A screw feeder weighing 3 kg stands on a small two-deck stand. This part keeps the decks apart.
- Distance between the decks' facing surfaces: 23 mm, the same at all four places, or the feeder rocks.
- Each deck is held by an M5 countersunk screw on the part's axis, one from below and one from above. Each screw reaches 8 mm past its deck.
- Places: 43 mm either side of the stand's middle, 21 mm from the edge of the decks.
- It stays in sight, indoors, and is wiped with cleaner.
- Four per machine; 1,200 a year.

Each post carries under 10 N, so strength settles nothing. Equal length and square ends do.

I turn it from 12 mm stainless 303, which cuts freely and needs no paint where cleaner is used; it is only passivated. The length is 23 mm, parted off and faced.

One M5 thread runs right through. The two screws use 16 of the 23 mm and don't meet, and a through thread is simpler to tap than two blind ones. Around it remains a wall of 3.5 mm, a ring wide enough to seat flat on the deck. Both ends have a 0.4 mm chamfer, so that no burr lifts the deck.

The model, in CadQuery:

```python
"""Stand post."""

import cadquery as cq

STAND_POST_D = 12
STAND_POST_H = 23


def turned(profile):
    """A profile of (diameter, z) revolved about z."""
    return (
        cq.Workplane("XZ")
        .polyline([(d / 2, z) for d, z in profile])
        .close()
        .revolve(360, (0, 0), (0, 1))
    )


def make_stand_post():
    return turned([
        (5, 0),
        (STAND_POST_D - 0.8, 0),
        (STAND_POST_D, 0.4),
        (STAND_POST_D, STAND_POST_H - 0.4),
        (STAND_POST_D - 0.8, STAND_POST_H),
        (5, STAND_POST_H),
    ])


result = make_stand_post()
```
